A toy bull's two side plates, each 2.5 mm thick and 44 mm apart over their outer faces, need one piece that locks them together without glue and lets go again by hand. It enters sideways through a slot of 16.3 x 2.8 mm in each plate. Measured from the middle of these slots on the bull's centre line, an air tube of 5.5 mm passes through about 5 mm below and 13 mm to one side, sloping downward at about 40° from square to the piece, and must be free to slide. A moving ply, 3.3 to 5.8 mm off the centre line, swings up to 7.3 mm below the datum. Children fit the piece, so it should work either way round; 50,000 a year.

The piece has to pass through both slots and then hold, so it slides in freely and drops. It is 16 mm high and 50 mm long, laser-cut from 2.5 mm plywood. Two notches in its lower edge, 5 mm deep and 0.08 mm narrower than the side plates, press down over them. That leaves a 3 mm hook outside each plate, which keeps them from spreading. Lifting it frees the joint.

Once dropped, its lower edge lies about 13.1 mm below the datum, so the moving ply would strike it. An arch 14 mm wide and 7 mm high gives that ply about 1 mm of room.

The tube goes through a window of 10 x 6.5 mm. On its slope it takes up about 9 mm of that height. There is one on each side, and the arch is central, so the plate can go in from either side of the bull. The notch mouths are chamfered 0.3 mm to start the press.

The part in build123d (millimetres):

```python
"""Cross plate, drawn about its own middle with y up. Once it has dropped, the middle of the side plates' slots lies at y = 5.15."""

from build123d import *

SHEET = 2.5  # bought as 2.4 to 2.6, and set to each batch as measured, so that the slots follow it
TIGHT = 0.08  # a fixed slot is so much under what it takes
SLOT = SHEET - TIGHT
BODY_WIDTH = 44
SIDES = (-1, 1)  # left and right
SIDE_Y = (BODY_WIDTH - SHEET) / 2
HOOK_HEIGHT, HOOK_DROP, HOOK_WIDTH, HOOK_CHAMFER = 16, 5, 3, 0.5
TUBE_WINDOW, TUBE_WINDOW_Y = (10, 6.5), 13  # one on each side, so that the plate goes in either way round
ARCH_WIDTH, ARCH_HEIGHT, ARCH_CORNER = 14, 7, 1.5  # room for the moving ply at the top of its swing
TAB_LEAD_IN = 0.3

with BuildPart() as plate:
    with BuildSketch() as sketch:
        Rectangle(BODY_WIDTH + 2 * HOOK_WIDTH, HOOK_HEIGHT)
        chamfer(sketch.vertices().group_by(Axis.Y)[-1], HOOK_CHAMFER)
        with Locations(*[(side * SIDE_Y, -HOOK_HEIGHT / 2) for side in SIDES]):
            Rectangle(SLOT, 2 * HOOK_DROP, mode=Mode.SUBTRACT)
        chamfer(sketch.vertices().group_by(Axis.Y)[0], TAB_LEAD_IN)
        with Locations(*[(side * TUBE_WINDOW_Y, 0) for side in SIDES]):
            SlotOverall(*TUBE_WINDOW, rotation=90, mode=Mode.SUBTRACT)
        with Locations((0, -HOOK_HEIGHT / 2)):
            RectangleRounded(ARCH_WIDTH, 2 * ARCH_HEIGHT, ARCH_CORNER, mode=Mode.SUBTRACT)
    extrude(amount=SHEET)

result = plate.part
```
